- Carries torque from a slipping clutch, out through a gearbox wall, to a drum that a child pushes on by hand.
- Datum: the wall's inner face, x into the gearbox.
- Wall: a plain bore of 12.65 mm, from x −2.5 to 0. This is the drum's bearing on that side.
- Drum: its end face is at x −3.7. It has a hexagonal socket 5.45 across flats, down to x −14.4, with crush ribs in the last 3 mm.
- Clutch wheel: nylon, with 12 face teeth 6.5 across, 0.8 deep and 43 degrees steep, meeting this part at x 5.
- Shaft: 2 mm steel, knurled near its end, pressed in at the factory. Its end must stop at x −6.5, since that sets the clutch's spring.
- Loads: 75 N mm; the shaft is pulled inward with 10 to 14 N.
- 18 rpm, dry. 100,000 a year.

Three diameters do three jobs along one axis. A 12.4 mm journal turns in the wall, a 15 mm flange behind it keeps the hub from being pulled out with the drum, and a hexagon 5.3 mm across flats and 10.5 long drives the drum. The hexagon is tapered by 0.6 degrees and bevelled at its end, so a child finds the socket easily.

Acetal slides dry in the wall and on the nylon clutch teeth, and it holds a press fit. The shaft's bore is 0.02 mm tight over 4.5 mm, and wider before that so that the shaft starts straight. It ends on a 1 mm floor, which is the stop for the spring's length. The far side of the floor is cored out, leaving the hexagon a wall of about 1.5 mm.

A ring-shaped recess between journal and neck keeps the moulding from being thick there. The mould parts at the flange and opens along the axis.

CAD program (build123d, mm):

```python
"""Clutch hub. The brief's x runs along z here, and the wall's inner face, x = 0, lies at z = 20.5."""

from collections import namedtuple
from math import pi, radians, tan
from build123d import *

Bow = namedtuple("Bow", "x y")  # in an outline: a point on the arc between its two neighbours
WALL = 1.5
RIB = 1.2
DRAFT = 1
FINE_DRAFT = 0.6  # ribs and bores
LEAD_IN = 0.4
SHAFT_GRIP = 0.02  # of acetal on a knurled shaft: 1% of strain, which it bears for good
TRACK = 8.4
DRUM_W = 4 * TRACK
HEX_AF = 5.3
HEX_L = 10.5
END_PLAY = 0.3
JOURNAL_D = 12.4
SHAFT_D = 2
HUB_SHOULDER, HUB_FLANGE, HUB_FLANGE_D, HUB_NECK_D = DRUM_W / 2 + END_PLAY, (20.7, 22.7), 15, 6.5
RATCHET_X, RATCHET_TEETH, RATCHET_H = 25.5, 12, 0.8
CLUTCH_SHAFT_X = (14, 43)
KNURL = (0.5, 4.5)


def outline(*points, plane=Plane.XY):
    """A face inside these points. A third number rounds that corner."""
    with BuildSketch(plane) as sketch:
        with BuildLine():
            for here, there, beyond in zip(points, points[1:] + points[:1], points[2:] + points[:2]):
                if isinstance(there, Bow):
                    ThreePointArc(here[:2], tuple(there), beyond[:2])
                elif not isinstance(here, Bow):
                    Line(here[:2], there[:2])
        make_face()
        for x, y, radius in (p for p in points if len(p) == 3):
            fillet(sketch.vertices().sort_by_distance((x, y, 0))[0], radius)
    return sketch.sketch


def hexagon(across_flats):
    with BuildSketch() as sketch:
        RegularPolygon(across_flats / 2, 6, major_radius=False)
    return sketch.sketch


def tapered(sketch, start, end, angle=DRAFT, bevel=0, rounding=0):
    """The sketch drawn along z: true to size at start, leaning in toward end, whose edge may be bevelled or rounded."""
    way = 1 if end > start else -1
    with BuildPart() as body:
        extrude(Pos(Z=start) * sketch, amount=end - start, dir=(0, 0, 1))
        if angle:
            draft(body.faces().filter_by(lambda f: abs(f.normal_at().Z) < 0.5), Plane((0, 0, start), z_dir=(0, 0, way)), angle)
        last = body.faces().sort_by(Axis.Z)[-1 if way > 0 else 0].edges()
        if bevel:
            chamfer(last, bevel)
        if rounding:
            fillet(last, rounding)
    return body.part


def turned(*profile, at=(0, 0)):
    """A profile of (radius, z) revolved about a line along z."""
    with BuildPart() as body:
        revolve(outline(*profile, plane=Plane.XZ), Axis.Z)
    return Pos(*at) * body.part


def pin(at, d, start, end, angle=FINE_DRAFT, bevel=0, mouth=0):
    """A boss or a core pin: d across at start, narrowing toward end. bevel breaks its end; mouth gives the hole a lead-in."""
    way = 1 if end > start else -1
    radius = lambda z: d / 2 - abs(z - start) * tan(radians(angle))
    first = [(d / 2 + mouth, start), (radius(start + way * mouth), start + way * mouth)] if mouth else [(d / 2, start)]
    last = [(radius(end - way * bevel), end - way * bevel), (radius(end) - bevel, end)] if bevel else [(radius(end), end)]
    return turned((0, start), *first, *last, (0, end), at=at)


def ratchet(z, way):
    """The ridges and the hollows of a ring of face teeth, about a face at z that looks along way."""
    reach = HUB_NECK_D
    side, high = reach * tan(pi / RATCHET_TEETH / 2), reach * RATCHET_H / HUB_NECK_D
    rings = []
    for sign in (way, -way):
        with BuildPart() as wedge:
            tooth = ((-side, 0), (side, 0), (0, sign * high))
            loft([outline(*[(f * y, z + f * h) for y, h in tooth], plane=Plane.YZ.offset(f * reach)) for f in (0.1, 1)], ruled=True)
        with BuildPart() as ring:
            with PolarLocations(0, RATCHET_TEETH, start_angle=0 if sign > 0 else 180 / RATCHET_TEETH):
                add(wedge.part)
            if sign == way:
                add(pin((0, 0), HUB_NECK_D, z - 1, z + 1, angle=0), mode=Mode.INTERSECT)
        rings.append(ring.part)
    return rings


ridges, hollows = ratchet(RATCHET_X, 1)
(under, over), neck, journal = HUB_FLANGE, HUB_NECK_D / 2, JOURNAL_D / 2
with BuildPart() as hub:
    floor = HUB_SHOULDER + WALL
    add(turned((0, HUB_SHOULDER), (journal - LEAD_IN, HUB_SHOULDER), (journal - 0.05, HUB_SHOULDER + LEAD_IN), (journal, under),
               (HUB_FLANGE_D / 2 - 0.05, under), (HUB_FLANGE_D / 2, over), (journal - RIB, over), (journal - RIB - 0.1, floor),
               (neck + 0.1, floor), (neck, RATCHET_X), (0, RATCHET_X)))
    add(tapered(hexagon(HEX_AF), HUB_SHOULDER, HUB_SHOULDER - HEX_L, FINE_DRAFT, bevel=LEAD_IN))
    add(ridges)
    add(hollows, mode=Mode.SUBTRACT)
    seat = CLUTCH_SHAFT_X[0] + KNURL[1]
    add(pin((0, 0), SHAFT_D + 0.2, RATCHET_X + 1, seat), mode=Mode.SUBTRACT)
    add(pin((0, 0), SHAFT_D - SHAFT_GRIP, seat, CLUTCH_SHAFT_X[0], angle=0), mode=Mode.SUBTRACT)
    add(pin((0, 0), SHAFT_D + 0.2, HUB_SHOULDER - HEX_L, CLUTCH_SHAFT_X[0] - 1), mode=Mode.SUBTRACT)  # coring

result = hub.part
```
